Customers bolt their own grippers to a robot's tilting wrist, and swap them often. This is the plate between the two.

Datum: the tool's axis; x across, y up.
- Gripper side: M6 screws on a 40 mm square, a 6 mm centre pin, and a 5 mm clocking pin at x = 15 or -15, y = 0. The face must be flush, with nothing standing out.
- Wrist side: an aluminium block 43.6 mm wide, from y = -24 to 21, with M6 threads at y = ±15, x = 0, and two 5 mm dowels at x = ±15, y = 0, standing out 5 mm.
- Load: 5 kg, 100 mm in front of the face, lifted at up to 4.4 m/s2.
- The plate must come off and go back in the same place.
- 300 a year, in warm air with some oil.

Both hole patterns share one centre, so a flat plate with every hole cut in one set-up keeps gripper and wrist in line. It is milled from 6061-T6, 66 x 57 x 10 mm, with waisted sides.

Ten millimetres comes from the stack. The two M6 heads that hold the plate must sink below the face: 6.2 mm of counterbore leaves 3.8 mm under them. The same thickness gives the gripper's four M6 screws 10 mm of thread. And the wrist's dowels fill the rear 5 mm of their holes, which leaves the front 5 mm for the gripper's clocking pin, so one pair of holes does both jobs.

The load is 71 N at 110 mm from the joint, about 8 N m. Tipping over the block's lower edge, the upper screw takes about 200 N, which is little for M6. The dowel holes are 0.05 mm over size, so the plate slips on by hand. The 6 mm centre hole is reamed.

The part in CadQuery (millimetres):

```python
"""Tool plate: x across and y up, as on the upright wrist. UP in the code is +z, out toward the gripper, whose face is z = 0."""

import cadquery as cq

CLEAR = {3: 3.4, 4: 4.5, 5: 5.5, 6: 6.6, 8: 9, 10: 11, 12: 14}
COUNTERBORE = {4: 8, 5: 10, 6: 11, 8: 15}
LEAD_IN = 0.5
DOWEL_SLIP = 0.05
TOOL_W = 66
TOOL_H = 57
TOOL_T = 10
TOOL_SQUARE = 40
TOOL_CROSS = 15


def reamed(part, points, d):
    """Through holes of diameter d from the tool face, each with a 45 degree lead-in."""
    return part.faces(">Z").workplane(origin=(0, 0, 0)).pushPoints(points).cskHole(d, d + 2 * LEAD_IN, 90)


def make_tool_plate():
    w, h = TOOL_W / 2, TOOL_H / 2
    half = [(w, -h), (w, 9 - h), (w - 7, -8), (w - 7, 8), (w, h - 9), (w, h)]
    outline = half + [(-x, y) for x, y in half[::-1]]
    p = cq.Workplane("XY").polyline(outline).close().extrude(-TOOL_T)
    for corner_y, r in [(h, 2), (h - 9, 3), (8, 8)]:
        p = p.edges("|Z").filter(lambda e: abs(abs(e.Center().y) - corner_y) < 0.01).fillet(r)

    # tool face: four M6 on a 40 square, and a 6 H7 centre
    p = p.faces(">Z").workplane(origin=(0, 0, 0)).rarray(TOOL_SQUARE, TOOL_SQUARE, 2, 2).hole(6)
    # the wrist's dowels fill the rear half of these; the gripper's clocking pin goes into the front half of one
    p = reamed(p, [(-TOOL_CROSS, 0), (TOOL_CROSS, 0)], 5 + DOWEL_SLIP)
    p = reamed(p, [(0, 0)], 6)
    return (
        p.faces(">Z")
        .workplane(origin=(0, 0, 0))
        .pushPoints([(0, -TOOL_CROSS), (0, TOOL_CROSS)])
        .cboreHole(CLEAR[6], COUNTERBORE[6], 6.2)
    )


result = make_tool_plate()
```
